A ball screw's fixed end runs in two 8 x 22 x 7 mm bearings, side by side in a bored block. Something has to hold them in. Datum: the screw's axis at the block's face.

- The outer ring stands 0.15 mm proud of the face, and must be clamped without touching anything more than 2 mm in from its rim.
- The block has two M3 threads, 16 mm to each side of the axis. Its face reaches 20 mm above the axis and 34.8 mm to each side.
- A lock nut, 16.2 mm across its corners, turns with the screw.
- A 25 mm coupling starts 9.3 mm from the ring.
- Thrust up to 124 N either way.
- Indoor lab air with solvent vapour; 200 a year.

Only a flat plate is needed, so it is laser cut from 1.9 mm stainless 304 and tumbled to take off the burr that would otherwise sit on the ring. It needs no coating.

The bore is 19 mm. It covers the outer 1.5 mm of the 22 mm ring, and leaves 1.4 mm a side round the lock nut's corners. With bearings of nominal width the ring stands 0.15 mm proud, so the plate bears on the ring before it can touch the block, and the screws clamp the bearings. But a bearing of normal class may be up to 0.12 mm narrow, and two such would lie 0.09 mm below the face, unclamped. So measure each pair in its block before the plate goes on, and change a bearing if the ring stands less than 0.05 mm proud.

Two 3.4 mm holes at ±16 mm match the threads; at full thrust each screw carries 62 N. The outline is 42 x 28 mm with 5 mm corners, which stays inside the block's face. At 1.9 mm thick it leaves over 7 mm for screw heads before the coupling.

The part in CadQuery (millimetres):

```python
"""X retainer. z = 0 is the face that bears on the ring, 0.15 off the block's face, and z points away from the block."""

import cadquery as cq

CHASSIS_T = 1.9
CLEAR = {2.5: 2.9, 3: 3.4, 4: 4.5, 5: 5.5, 6: 6.6, 8: 9}
X_RETAINER = 16

pitch = X_RETAINER
bore = 19

plate = (
    cq.Workplane("XY")
    .box(2 * pitch + 10, bore + 9, CHASSIS_T, centered=(True, True, False))
    .edges("|Z")
    .fillet(5)
    .faces(">Z")
    .workplane(origin=(0, 0, CHASSIS_T))
    .hole(bore)
    .pushPoints([(-pitch, 0), (pitch, 0)])
    .hole(CLEAR[3])
)

result = plate
```
